Hold a mirror, 71 mm across, over an upward-looking camera with a single thin post. The post stands in the camera's picture, so it should be as slim as its load allows and shouldn't shine.

The top of the camera's acrylic window is the datum. The window has a 6 mm hole, 21 mm deep and open below; the acrylic should see no more than 10 MPa. The mirror's lower end belongs at 28 mm. It has a seat 5 mm across and 12 mm deep, and an M3 screw comes down through it from the cap above, reaching 5.5 mm below the seat's floor.

At worst, a 40 N push acts sideways on the cap, 66 mm up. The mast stands outdoors in rain and sun. We need 3 posts a year.

The push decides the thickness. Where the 4.95 mm stem begins, 3 mm up, it bends the post with 40 × 63 = 2.5 N m; with a section modulus of 11.9 mm³ that is 212 MPa. Stainless 420, tempered to 34 HRC, bears this several times over. Blackening stops it from shining into the lens.

The foot is 5.9 mm across and 20.5 mm long, for bonding. That length keeps the pressure on the acrylic near 8 MPa. A 7.5 mm collar rests on the window and sets the mirror's height; it tapers into the stem over 2.5 mm, with no sharp step at the stem's foot.

The stem runs 12 mm into the mirror and ends on its seat's floor. An M3 thread, 7 mm deep, takes the screw that draws the mirror down. Both ends are plain shanks, without outside threads to weaken them. The post is turned from bar.

CAD program (OpenSCAD, mm):

```openscad
// Mirror post.

$fn = 96;
eps = 0.01;

PITCH = 0.5;
DRILL_POINT = 118;
PILOT_PLAY = 0.05;
THREAD = 3;
SHORT_THREAD = 7;
ROOF_Z = 337;
TUBE_H = 42;
HOOD_H = 29;
WINDOW_Z = 18;
WINDOW_HOLE = 6;
WINDOW_PLUG = 10;
WINDOW_TOP = HOOD_H - WINDOW_Z;
MIRROR_Z = 436;
POST_D = 5;
POST_Z = ROOF_Z + TUBE_H + HOOD_H;
POST_L = MIRROR_Z - POST_Z;
POST_FOOT = WINDOW_TOP + WINDOW_PLUG - 0.5;
POST_FOOT_D = WINDOW_HOLE - 0.1;
POST_FOOT_CHAMFER = 0.5;
POST_HEAD = 12;
POST_HEAD_CHAMFER = 0.4;
POST_COLLAR = 7.5;
POST_STEM = POST_D - PILOT_PLAY;
POST_TOP = POST_L + POST_HEAD;

// The turned outline as [radius, z].
POST = [
    [0, -POST_FOOT],
    [POST_FOOT_D / 2 - POST_FOOT_CHAMFER, -POST_FOOT],
    [POST_FOOT_D / 2, -POST_FOOT + POST_FOOT_CHAMFER],
    [POST_FOOT_D / 2, 0],
    [POST_COLLAR / 2, 0],
    [POST_COLLAR / 2, 0.5],
    [POST_STEM / 2, 3],
    [POST_STEM / 2, POST_TOP - POST_HEAD_CHAMFER],
    [POST_STEM / 2 - POST_HEAD_CHAMFER, POST_TOP],
    [0, POST_TOP]
];

function point_length(d) = d / 2 / tan(DRILL_POINT / 2);

// A hole down z, depth deep at full size.
module drill(d, depth, point = true) {
    tip = point ? point_length(d) : 0;
    translate([0, 0, -depth])
        cylinder(d = d, h = depth + eps);
    if (point)
        rotate_extrude()
            polygon([[0, -depth - tip], [d / 2, -depth], [d / 2, eps], [0, eps]]);
}

function core_depth(depth) = depth + 3 * PITCH;

// A blind thread, with the core hole three pitches deeper.
module tap(size, depth) {
    drill(size - PITCH, core_depth(depth));
    drill(size, depth, point = false);
}

difference() {
    rotate_extrude()
        polygon(POST);
    translate([0, 0, POST_TOP])
        tap(THREAD, SHORT_THREAD);
}
```
